- Closes the front or rear of the rim round an open steel hull, 448 mm wide outside. The rim stiffens the hull's mouth and carries the lid's seal.
- Below: a flat 3 mm steel ledge.
- At both ends: the rim's side members, 25 mm wide and 15 mm high, cut at 45 degrees. Outside and top must run on flush.
- Above: a foam strip 18 mm wide, starting 3 mm in from the outer edge, squeezed from 10 to 6.5 mm. It needs a flat, unbroken face.
- Rain and hose spray outside; the inner side stays dry.
- The whole hull is coated once it is joined.
- 120 a year.

The seal wants a flat top and the corners must be flush, so this is a length of 25 x 15 mm S235 box tube. A solid bar would seal no better and weigh more than twice as much as the 1.5 mm wall.

It is sawn to 448 mm on its long side and mitred at 45 degrees at both ends, which leaves 398 mm on the inner side. The mitres meet the side members and are welded shut, so no open tube end is left to take in water.

Welding closes the tube, and the trapped air would blow through the last of the seam. A 4 mm hole in the middle of the inner face lets it out. There it opens to the dry side and leaves the seal's face whole.

The model, in CadQuery:

```python
"""Rim end."""

import cadquery as cq

HULL_Y = 224
RIM_W = 25
RIM_H = 15
RIM_WALL = 1.5
RIM_R = 2.5
length = 2 * HULL_Y
mid = (length - RIM_W) / 2  # half length at the rim's centreline

bore = (
    cq.Workplane("XY")
    .box(length, RIM_W - 2 * RIM_WALL, RIM_H - 2 * RIM_WALL)
    .edges("|X")
    .fillet(RIM_R - RIM_WALL)
)

# 45 degree mitres at both ends
mitre = (
    cq.Workplane("XY")
    .polyline(
        [
            (-mid - RIM_W, RIM_W),
            (mid + RIM_W, RIM_W),
            (mid - RIM_W, -RIM_W),
            (-mid + RIM_W, -RIM_W),
        ]
    )
    .close()
    .extrude(RIM_H, both=True)
)

vent = (
    cq.Workplane("XZ", origin=(0, -RIM_W / 2, 0))
    .circle(2)
    .extrude(-(RIM_WALL + 1))  # weld vent
)

result = (
    cq.Workplane("XY")
    .box(length, RIM_W, RIM_H)
    .edges("|X")
    .fillet(RIM_R)
    .cut(bore)
    .intersect(mitre)
    .cut(vent)
)
```
